The 25 g rotor of a solar motor floats on magnets, with one tip resting against an end plate. This part is its backbone.

All positions are from the shaft's middle, and both ends are alike.

- End plates: inner faces 95.4 mm apart. The rotor needs about 2 mm of end float.
- Tips: a 2 mm steel ball at each end, the only part to touch a plate, pressed with 0.3 N.
- Ring magnets: one at each end, 12 mm across, 4 mm thick, bore 3.0 mm with 0.15 mm edge chamfers, countersunk on the outer face. Their mid-planes belong at 43.0 mm, square to the axis. They are glued.
- Coil former: glued on the middle, with a 4.03 mm reamed hole.
- Strong magnets stand all round; the shaft must not be drawn to them.
- Speed up to 1,600 rpm; lighter is better.
- 1,000 a year.

Magnets nearby and a light rotor rule out steel. Drawn 4 mm rod of aluminium 6061-T6 slides into the former's hole as it comes, so only the ends are turned. The shaft is then anodised black.

Each end has a 2.95 mm journal, 0.05 mm under the ring's bore for glue. The shoulder at 41.0 mm puts the ring's middle at 43.0 mm and holds it square. The 0.1 mm root radius clears the ring's edge chamfer.

The shaft is 92.2 mm long. Each ball stands 0.6 mm proud, which makes 93.4 mm over the tips and leaves 2.0 mm of float. The ball sits in a 2.05 mm hole and bottoms in the drill's 118 degree point, so the hole's depth sets how far it projects. Its centre lies 0.4 mm inside the end face, where glue can hold it. The wall round the seat is 0.45 mm, and 0.3 mm at the chamfered mouth; a larger ball would thin it further.

The part in CadQuery (millimetres):

```python
"""Shaft. The middle is at z = 0; each ball bottoms in the drill's point."""

from math import radians, sin, tan
import cadquery as cq

FIXED_RING_T = 3
SHAFT_RING_T = 4
SHAFT_RING_BORE = 3
RING_Y = 41.5
NUT_T = 3.2
PLATE_Y = RING_Y + FIXED_RING_T + NUT_T
END_FLOAT = 2  # takes up the play and lean of the plates; the rotor runs with any float from 0.3 to 3.5
SHAFT_D = 4  # drawn rod, h9
JOURNAL_D, ROOT_R, NOSE_CHAMFER = SHAFT_RING_BORE - 0.05, 0.1, 0.15
SHOULDER_Y = RING_Y + (FIXED_RING_T - SHAFT_RING_T) / 2  # shoulders square and space the rings; glue fills their countersinks
BALL_D, BALL_SEAT_D, BALL_PROUD, DRILL_POINT = 2, 2.05, 0.6, 118
SHAFT_L = 2 * (PLATE_Y - BALL_PROUD) - END_FLOAT
SEAT_DEPTH = BALL_D / 2 - BALL_PROUD + BALL_D / 2 / sin(radians(DRILL_POINT / 2))

nose = SHAFT_L / 2
seat_wall = SEAT_DEPTH - BALL_SEAT_D / 2 / tan(radians(DRILL_POINT / 2))
half = (
    cq.Workplane("XZ")
    .moveTo(0, 0)
    .lineTo(SHAFT_D / 2, 0)
    .lineTo(SHAFT_D / 2, SHOULDER_Y)
    .lineTo(JOURNAL_D / 2 + ROOT_R, SHOULDER_Y)
    .tangentArcPoint((JOURNAL_D / 2, SHOULDER_Y + ROOT_R), relative=False)
    .lineTo(JOURNAL_D / 2, nose - NOSE_CHAMFER)
    .lineTo(JOURNAL_D / 2 - NOSE_CHAMFER, nose)
    .lineTo(BALL_SEAT_D / 2, nose)
    .lineTo(BALL_SEAT_D / 2, nose - seat_wall)
    .lineTo(0, nose - SEAT_DEPTH)
    .close()
    .revolve(360, (0, 0, 0), (0, 1, 0))
)
shaft = half.union(half.mirror("XY"))

result = shaft
```
